- Sits in the oil under a transformer's steel cover and keeps a live 400 V stem, 20 mm thick, away from it. It also keeps the stem from turning while its terminal nuts are tightened.
- Datum: the cover's underside, with a 45 hole.
- An upper insulator's spigot, 43 across, comes down through the hole and ends 27 below the datum.
- The stem carries a brass collar, 42 across, with its upper face 44 below the datum. On it stands a boss 10 high and 27 across, with two flats 24 apart.
- Pressboard pads, 2 thick, lie against cover and collar. The stem's nut pulls the collar upward and clamps the stack.
- Room: the tank's wall is 59 from the axis.
- Oil to 100 °C, and drying at 110 °C.
- 4,000 a year.

This insulator is clamped between collar and cover, stays in hot oil and has to hold a shaped boss. Porcelain takes the compression and the heat. It is pressed, because the hole with two flats then comes straight from the tool; turning couldn't make it.

The pads leave 44 - 2 x 2 = 40 for its height. It is a cup, 64 across with a 45 bore, so a wall of 9.5 carries the clamping force to the cover round the hole. The upper spigot enters with 1 of play all round and stops 5 above the floor. The force therefore goes through the cup's wall and never through the spigot's end.

The floor is 10 thick. Its hole is 28 across with flats 25 apart, 1 more than the boss, which allows for the scatter in porcelain's shrinkage in firing. The shrinkage itself, roughly a tenth, is added to the tool. The boss reaches 8 into it and turns by about 5° before its flats catch. The lower outside edge is rounded to 5.

The part in build123d (millimetres):

```python
"""LV lower porcelain. Its underside lies on z = 0, 42 below the cover's underside, and its mouth opens upward."""

from build123d import *

LV_HOLE = 45  # seat of a 1 kV 630 A bushing, EN 50386
LV_CUP_R, LV_CUP_H, LV_CUP_FLOOR, LV_CUP_FILLET = 32, 40, 10, 5
LV_KEY_D = 27
LV_KEY_FLATS = 24
LV_KEY_PLAY = 1
UP = (Align.CENTER, Align.CENTER, Align.MIN)


def keyed(diameter, flats, play=0.0):
    """A round with two flats, which keeps a bushing's stem from turning in its porcelain."""
    with BuildSketch() as sketch:
        Circle((diameter + play) / 2)
        Rectangle(flats + play, 2 * diameter, mode=Mode.INTERSECT)
    return sketch.sketch


with BuildPart() as cup:
    Cylinder(LV_CUP_R, LV_CUP_H, align=UP)
    fillet(cup.edges().sort_by(Axis.Z)[0], LV_CUP_FILLET)
    with Locations((0, 0, LV_CUP_FLOOR)):
        Cylinder(LV_HOLE / 2, LV_CUP_H, align=UP, mode=Mode.SUBTRACT)
    extrude(keyed(LV_KEY_D, LV_KEY_FLATS, LV_KEY_PLAY), LV_CUP_FLOOR, mode=Mode.SUBTRACT)

result = cup.part
```
